An upright shaft swings a 500 mm arm with a dressing diamond through 60 degrees between two grinding wheels, in abrasive dust. Heights are from the chamber floor: tapered bearings of 60 x 95 x 23 mm at 17 and 125 mm, a 70 x 100 x 10 mm seal at 150 mm, the housing's top at 160 mm, and the arm, with a 50 mm bore and a 14 mm keyway 90 degrees clockwise from its length seen from above, at 175 to 225 mm. From below, a gearmotor's 15 mm shaft with a 5 x 5 x 24 mm key reaches up to 26 mm and gives at most 30 N m. Two switches at 68 and 102 mm, set 90 degrees anticlockwise from the parked arm seen from above, sense steel at 38 mm radius; the lower reports the arm parked, the upper its full anticlockwise swing. The housing's bore there is 86 mm. We need 40 a year.

Grit falls on this shaft from above, so a 106 mm collar roofs the 100 mm seal, 0.5 mm above the housing.

The arm rests on an 80 mm shoulder and is keyed to a 50 mm seat. The seat ends 1 mm below the arm's top, so a washer under an M12 screw clamps the arm. At the lower end an M60 x 2 thread takes the locknut that sets the bearings.

Two 8 mm cross holes hold pins that reach 38 mm radius. They stand at the switches' two heights and 60 degrees apart, so each switch sees only its own end of the swing.

The motor's shaft enters a 15 mm socket. At 30 N m its key presses with 30 000 / 7.5 / (19 x 2) = 105 N/mm², which C45 bears. The socket is blind, so no broach can pass, and the keyway is sunk by EDM. The rest is turned, milled and drilled, and the seats are ground. Where the 50 mm seat meets the arm's shoulder, a grinding wheel would leave a radius, and one of 0.5 mm would hold the sharp edge of the arm's bore 0.4 mm off the shoulder. So the seat has a relief 3 mm wide and 0.3 mm deep at its foot, turned with a corner radius of at most 0.2 mm, which stays clear of the bore's edge. The key's seat begins 2 mm above the shoulder and opens into the relief; a relief only 2 mm wide would end just there and leave a feather edge.

The model, in OpenSCAD:

```openscad
// Dresser shaft. Its collar roofs the seal against grit; the gearhead's shaft enters its lower end.

$fn = 96;
eps = 0.01;

K5 = 0.01;
M6 = 0.03;
N7 = 0.02;
P9 = 0.03;
SLIP = 0.02;

DRESSER_H = 160;
DRESSER_SWING = 60;
DRESSER_ARM_Z = [175, 225];
DRESSER_HUB = 50;
DRESSER_BEARING = [60, 95, 23];
DRESSER_SEAL = [70, 100, 10];

// Keys: width, height, depth in the shaft
SOCKET_KEY = [5, 5, 3];
HUB_KEY = [14, 9, 5.5];
HUB_KEY_SEAT = [HUB_KEY[0] - P9, HUB_KEY[1], HUB_KEY[2]];  // tight, for drives that jog and reverse

DRESSER_KEY = [DRESSER_ARM_Z[0] + 2, DRESSER_ARM_Z[0] + 42];
END_SCREW_D = 12;
END_SCREW_PITCH = 1.75;
END_SCREW_LENGTH = 35;
END_SCREW_GRIP = 8;
DRESSER_SEATS = [17, DRESSER_H - DRESSER_SEAL[2] - 2 - DRESSER_BEARING[2]];
DRESSER_THREAD = [1, 14];
DRESSER_SOCKET = [1, 26];
SOCKET_D = 15;
FLAG = [8, 20];
FLAG_R = 38;
FLAG_ZS = [68, 102];
FLAG_TURNS = [0, DRESSER_SWING];

d = DRESSER_BEARING[0];
width = DRESSER_BEARING[2];
low = DRESSER_SEATS[0];
high = DRESSER_SEATS[1];
lead = 1;  // chamfer of both ends, of the seal seat's lower edge and of the collar's top edge

module body() {
    start = DRESSER_THREAD[0];
    end = DRESSER_ARM_Z[1] - 1;
    thread = d / 2;
    relief = (d - 3) / 2;
    low_seat = (d + K5) / 2;
    waist = (d - 0.6) / 2;
    high_seat = (d + M6) / 2;
    seal = DRESSER_SEAL[0] / 2;
    collar = (DRESSER_SEAL[1] + 6) / 2;
    shoulder = 80 / 2;
    hub = (DRESSER_HUB - SLIP) / 2;
    hub_relief = hub - 0.3;  // the grinding wheel runs out here, so that the arm's sharp bore sits on the shoulder; corner radius 0.2 at most
    hub_foot = DRESSER_ARM_Z[0] + 3;  // above the key seat's lower end, so that no feather edge is left

    rotate_extrude($fn = 192)
        polygon([
            [0, start],
            [thread - lead, start],
            [thread, start + lead],
            [thread, DRESSER_THREAD[1]],
            [relief, DRESSER_THREAD[1]],
            [relief, low + 1],
            [low_seat, low + 1],
            [low_seat, low + width],
            [waist, low + width],
            [waist, high],
            [high_seat, high],
            [high_seat, high + width],
            [seal - lead, high + width],
            [seal, high + width + lead],
            [seal, DRESSER_H + 0.5],
            [collar, DRESSER_H + 0.5],
            [collar, DRESSER_H + 6 - lead],
            [collar - lead, DRESSER_H + 6],
            [shoulder, DRESSER_H + 6],
            [shoulder, DRESSER_ARM_Z[0]],
            [hub_relief, DRESSER_ARM_Z[0]],
            [hub_relief, hub_foot],
            [hub, hub_foot],
            [hub, end - lead],
            [hub - lead, end],
            [0, end]
        ]);
}

// The gearhead shaft's bore, with its keyway on the +x side
module socket() {
    translate([0, 0, DRESSER_SOCKET[0] - eps])
        cylinder(d = SOCKET_D, h = DRESSER_SOCKET[1] + 6 - DRESSER_SOCKET[0] + eps);
    translate([0, -SOCKET_KEY[0] / 2, DRESSER_SOCKET[0] - eps])
        cube([SOCKET_D / 2 - SOCKET_KEY[2] + SOCKET_KEY[1] + 0.3,
              SOCKET_KEY[0],
              DRESSER_SOCKET[1] - DRESSER_SOCKET[0] + eps]);
}

// The seat of a round-ended key on the +x side of a shaft
module key_seat(shaft_d, key, span) {
    hull()
        for (z = [span[0] + key[0] / 2, span[1] - key[0] / 2])
            translate([shaft_d / 2 - key[2], 0, z])
                rotate([0, 90, 0])
                    cylinder(d = key[0], h = key[1]);
}

module flag_holes() {
    for (i = [0, 1])
        rotate([0, 0, -FLAG_TURNS[i]])
            translate([FLAG[1] - FLAG_R, 0, FLAG_ZS[i]])
                rotate([0, -90, 0])
                    cylinder(d = FLAG[0] - N7, h = FLAG[1]);
}

module end_screw_hole() {
    depth = END_SCREW_LENGTH - END_SCREW_GRIP + 3 * END_SCREW_PITCH;
    translate([0, 0, DRESSER_ARM_Z[1] - depth])
        cylinder(d = END_SCREW_D, h = depth);
}

difference() {
    body();
    socket();
    key_seat(DRESSER_HUB, HUB_KEY_SEAT, DRESSER_KEY);
    flag_holes();
    end_screw_hole();
}
```
